A motor's stator core, 70 mm long, is stacked from this sheet. It carries 24 coils round a magnet rotor and passes torque and heat to a steel jacket.
- Jacket: bore 210.00, with a keyway 6 wide to radius 106.5. No fasteners through the core.
- Rotor: outermost radius 84.3, with 22 magnets 14.5 wide giving about 0.9 T. Keep at least 0.6 mm of air.
- Coils: 48 turns each of wire 1.2 mm over its enamel, laid by a needle 2.2 mm wide that enters from the bore. Slots are lined with 0.25 mm paper.
- Peak torque 280 Nm; the field alternates at up to 114 Hz.
- Quantity: 600 cores a year.

At 114 Hz a 0.5 mm sheet of ordinary M400-50A is thin enough, and 140 make the stack. That is 84,000 a year, so a progressive die stamps them from strip coated with bonding varnish.

The outside is 210.08, so a heated jacket shrinks on to the sheets' bare edges and takes torque and heat there. A key 5.8 wide only sets the angle. The bore of 170 leaves 0.7 mm to the rotor.

One magnet's flux through one tooth gives 0.9 × 14.5 / 9.5 = 1.4 T, so the teeth are 9.5 wide. Their sides are parallel, which lets the coil lie in even layers. Tips about 2 thick narrow each slot to 5 mm: enough for the lined needle path, and narrow enough to keep most of the slots' ripple out of the rotor. The yoke is 4.2 at its thinnest.

CAD program (CadQuery, mm):

```python
"""Lamination."""

import math
import cadquery as cq

SEAT_D = 210
BORE_D = 170
SHEET_T = 0.5
SHRINK = 0.08  # on the diameter: the jacket grips 136 of the 140 sheets by their bare edges, which earths them and takes their heat and torque; the first four lie in a relief in its bore
KEY_W, KEY_H, KEY_FILLET = 5.8, 1.2, 0.3
TEETH, TOOTH_W, SLOT_FLOOR, SLOT_FILLET = 24, 9.5, 100, 0.5
TIP_BACK, OPENING = 86.6, 5  # the tips keep the slots' ripple out of the rotor; the opening passes a winding needle of 2.2
CORE_D = SEAT_D + SHRINK
TOOTH_PITCH = 360 / TEETH


def beside_slot(along, across, side=1):
    """A point of the tooth on one side of the slot at angle 0: along that tooth from the axis, and across it toward the slot."""
    angle = math.radians(TOOTH_PITCH / 2)
    return (along * math.cos(angle) + across * math.sin(angle),
            side * (along * math.sin(angle) - across * math.cos(angle)))


SLOT_CORNERS = [beside_slot(TIP_BACK, TOOTH_W / 2), beside_slot(SLOT_FLOOR, TOOTH_W / 2), (SLOT_FLOOR / math.cos(math.radians(TOOTH_PITCH / 2)), 0),
                beside_slot(SLOT_FLOOR, TOOTH_W / 2, -1), beside_slot(TIP_BACK, TOOTH_W / 2, -1)]
TIP_EDGE = (TIP_BACK - OPENING / 2 * math.sin(math.radians(TOOTH_PITCH / 2))) / math.cos(math.radians(TOOTH_PITCH / 2))


def lamination():
    """A yoke with a key on its back, and parallel teeth with tips."""
    slot = (
        cq.Workplane("XY")
        .polyline([(BORE_D / 2 - 1, OPENING / 2), (TIP_EDGE, OPENING / 2), *SLOT_CORNERS,
                   (TIP_EDGE, -OPENING / 2), (BORE_D / 2 - 1, -OPENING / 2)])
        .close()
        .extrude(SHEET_T)
        .edges("|Z")
        .filter(lambda e: abs(abs(e.Center().y) - OPENING / 2) > 0.01)  # all but the corners of the opening
        .fillet(SLOT_FILLET)
        .val()
    )
    slots = cq.Workplane("XY").polarArray(0, 0, 360, TEETH).eachpoint(lambda loc: slot.moved(loc))
    key = (
        cq.Workplane("XY")
        .center(SEAT_D / 2, 0)
        .rect(2 * KEY_H, KEY_W)
        .extrude(SHEET_T)
        .edges("|Z")
        .fillet(KEY_FILLET)
    )
    return (
        cq.Workplane("XY")
        .circle(CORE_D / 2)
        .circle(BORE_D / 2)
        .extrude(SHEET_T)
        .union(key)
        .cut(slots)
    )


result = lamination()
```
